Please design the cover of a three-phase comb busbar, 50,000 a year. Datum in mm: x from mid-length, y back from the middle conductor, z up from the pin tips.

- Conductors: 1.5 thick strips on edge at y -4, 0 and 4, z 33.1 to 45.1, within x ±102.1. Teeth 6.2 wide hang at 18 pitch from x -99; some step back, crossing y ±2 under z 23.95.
- Carrier, closing the pin side from z 20.5: rim top at z 32.95, x ±103.6, y -6.2 to 7.4, inside of its back at 6.27. Cups 9 wide; bridges between them at z 28.2, with posts slotted 1.7 wide at y ±2. It is ultrasonically welded to the cover, with the horn on the bridges: ridges 0.5 wide and 0.3 high run all round the rim and along each bridge at y 5.54.
- Breaker barriers midway between teeth: 5.5 thick, up to z 25.5.
- Room: x ±108, y -9.8 to 8.2, z 53.5.

Neighbouring strips repel at up to 14.5 N/mm and reach 100 °C. Phases need 7 mm by any way round. A hand pushes with 100 N. Glow wire 960 °C.

Strips at 100 °C and the glow wire call for flame-retardant PC. It is injection moulded with 0.5° draft, and everything opens towards the pins, so one core forms the inside.

The outer walls are 2.43 mm thick. Hinged over 12.25 mm, they see 14.5 x 12.25 / 8 / 0.98 = about 23 MPa in a fault.

Two phase walls, 1.55 mm at the roof, make three channels. They continue as tongues to z 24.2 in the cups and stop 0.1 mm above the bridges. The way round from tooth to strip is then 7.5 mm. The tongues also back a stepped tooth if its pin butts.

Ribs 1 mm wide at each tooth position leave the strips 0.1 mm a side.

A 1.05 mm skirt covers the carrier's front and ends. At the back the wall stops at the rim, and a tongue laps inside the carrier instead. Notches 6.5 mm wide, up to z 27, clear the barriers. A small pad on the back takes the gate.

The part in build123d (millimetres):

```python
"""Housing. A deep shell, open on the pin side, with a channel for each phase."""

from math import radians, tan
from build123d import *

PITCH = 18  # one module, DIN 43880
PHASES = 3
WAYS = 4
PINS = PHASES * WAYS
ROW_L = (PINS - 1) * PITCH
PIN_L = 13.5
COPPER = 1.5  # half-hard strip
CRANK = 1.2
PLAY = 0.15  # across the bar
GUIDE_PLAY = 0.1  # at the two guides that keep a comb upright
SLOT_PLAY = 0.2  # at a tooth's edges
LONG_PLAY = 0.25  # along the bar between the mouldings, where shrinkage adds up
LENGTH = 210
DEPTH = 15
BODY_H = 20
STUB_W = 11.5
STUB_H = 6.5
EDGE_R = 0.8
COLLAR_H = 7
SKIRT = 1.05  # of the housing, over the carrier's front and ends
DRAFT = 0.5  # on all upright faces
SLOPE = tan(radians(DRAFT))
NOTCH_W = PITCH - STUB_W
STUB_Z = PIN_L + COLLAR_H
NOTCH_Z = STUB_Z + STUB_H
HEIGHT = NOTCH_Z + BODY_H
ROOF = 1.8
PHASE_WALL = 1.55  # at its root
ROOT_R = 0.3
RIB_W = 1
LEAD_IN = 0.3
GATE_PAD_W = 7
GATE_PAD_H = 2
TONGUE_Z = 24.2  # just over the teeth's steps, which it backs when a pin is pushed
ROOF_Z = HEIGHT - ROOF
CUP_WALL = 1.25
BRIDGE = 1.2  # between the cups, and their floors
DECK_Z = NOTCH_Z + BRIDGE
SPINE_H = 12
SPINE_PITCH = 4
TOOTH_W = 6.2  # all that a collar has room for
SPINE_TOP = ROOF_Z - GUIDE_PLAY
SPINE_Z = SPINE_TOP - SPINE_H
SEAT_Z = SPINE_Z - PLAY  # the weld, within 6 of a horn on the bridges
ROOM_L = ROW_L + TOOTH_W + 2 * SLOT_PLAY
ROOM_Y = SPINE_PITCH + COPPER / 2 + GUIDE_PLAY + SLOPE * (ROOF_Z - SEAT_Z)
PIN_WAY_Y = SPINE_PITCH + CRANK + COPPER / 2 + PLAY + SLOPE * (SEAT_Z - PIN_L)  # inside the carrier's back
ON_BASE = (Align.CENTER, Align.MIN)


def row(count):
    """Places one module apart, centred on the bar."""
    return GridLocations(PITCH, 0, count, 1)


def plan(z, length, front, back):
    """A level rectangle at height z, centred along the bar, from y = front to y = back."""
    with BuildSketch(Plane.XY.offset(z)) as sketch, Locations((0, front)):
        Rectangle(length, back - front, align=ON_BASE)
    return sketch.sketch


def notches(width=NOTCH_W, top=NOTCH_Z):
    """The gaps between the stubs, which straddle the breakers' pole barriers."""
    with BuildSketch(Plane.XZ) as gaps:
        with Locations((0, STUB_Z)), row(PINS - 1):
            Trapezoid(width, top - STUB_Z, 90 - DRAFT, align=ON_BASE)
    return gaps.sketch


def tongues():
    """The phase walls and the inner half of the back, carried on down to the bridges and into the cups"""
    length = ROOM_L - 2 * LONG_PLAY
    half = PHASE_WALL / 2 - SLOPE * (ROOF_Z - SEAT_Z)
    with BuildPart() as walls:
        for y in (-SPINE_PITCH / 2, SPINE_PITCH / 2):
            extrude(plan(SEAT_Z, length, y - half, y + half), amount=TONGUE_Z - SEAT_Z, taper=DRAFT)
        extrude(plan(SEAT_Z, length, ROOM_Y, PIN_WAY_Y - PLAY), amount=TONGUE_Z - SEAT_Z, taper=DRAFT)
        chamfer(walls.edges().group_by(Axis.Z)[0], LEAD_IN)
        over_bridges = notches(NOTCH_W + 2 * (CUP_WALL + LONG_PLAY), DECK_Z + GUIDE_PLAY)
        extrude(over_bridges, amount=DEPTH, both=True, mode=Mode.SUBTRACT)
    return walls.part


def guide_rib():
    """Stands out of both faces of a phase wall and keeps the spines in their places"""
    half = (SPINE_PITCH - COPPER) / 2 - GUIDE_PLAY
    with BuildPart() as rib:
        extrude(plan(ROOF_Z, RIB_W, -half, half), amount=SEAT_Z - ROOF_Z, taper=DRAFT)
        chamfer(rib.edges().group_by(Axis.Z)[0].filter_by(Axis.X), 2 * LEAD_IN)
    return rib.part


with BuildPart() as housing:
    with BuildSketch(Plane.XY.offset(STUB_Z)):
        Rectangle(LENGTH, DEPTH)
    extrude(amount=HEIGHT - STUB_Z, taper=DRAFT)
    extrude(notches(), amount=DEPTH, both=True, mode=Mode.SUBTRACT)
    notch_tops = housing.edges().filter_by_position(Axis.Z, NOTCH_Z - PLAY, NOTCH_Z + PLAY)
    fillet(housing.edges() - notch_tops, EDGE_R)

    # Seat for the carrier, which brings the stubs' sides: a seam behind their front radius
    with BuildSketch(Plane.XY.offset(STUB_Z)), Locations((0, SKIRT)):
        Rectangle(LENGTH - 2 * SKIRT, DEPTH)
    extrude(amount=SEAT_Z - STUB_Z, taper=DRAFT, mode=Mode.SUBTRACT)

    # Three channels; the outer spines lie against walls of 2.4, which take their heat and fault force
    with BuildSketch(Plane.XY.offset(SEAT_Z)):
        Rectangle(ROOM_L, 2 * ROOM_Y)
        with GridLocations(0, SPINE_PITCH, 1, PHASES - 1):
            Rectangle(ROOM_L, PHASE_WALL - 2 * SLOPE * (ROOF_Z - SEAT_Z), mode=Mode.SUBTRACT)
    extrude(amount=ROOF_Z - SEAT_Z, taper=DRAFT, mode=Mode.SUBTRACT)
    fillet(housing.edges().filter_by_position(Axis.Z, ROOF_Z - PLAY, ROOF_Z + PLAY), ROOT_R)
    add(tongues())
    rib = guide_rib()
    with GridLocations(PITCH, SPINE_PITCH, PINS, PHASES - 1):
        add(rib)

    # Pad on the back, against which the gate is trimmed
    extrude(plan(SEAT_Z, GATE_PAD_W, PIN_WAY_Y, DEPTH / 2), amount=GATE_PAD_H, taper=DRAFT)

result = housing.part
```
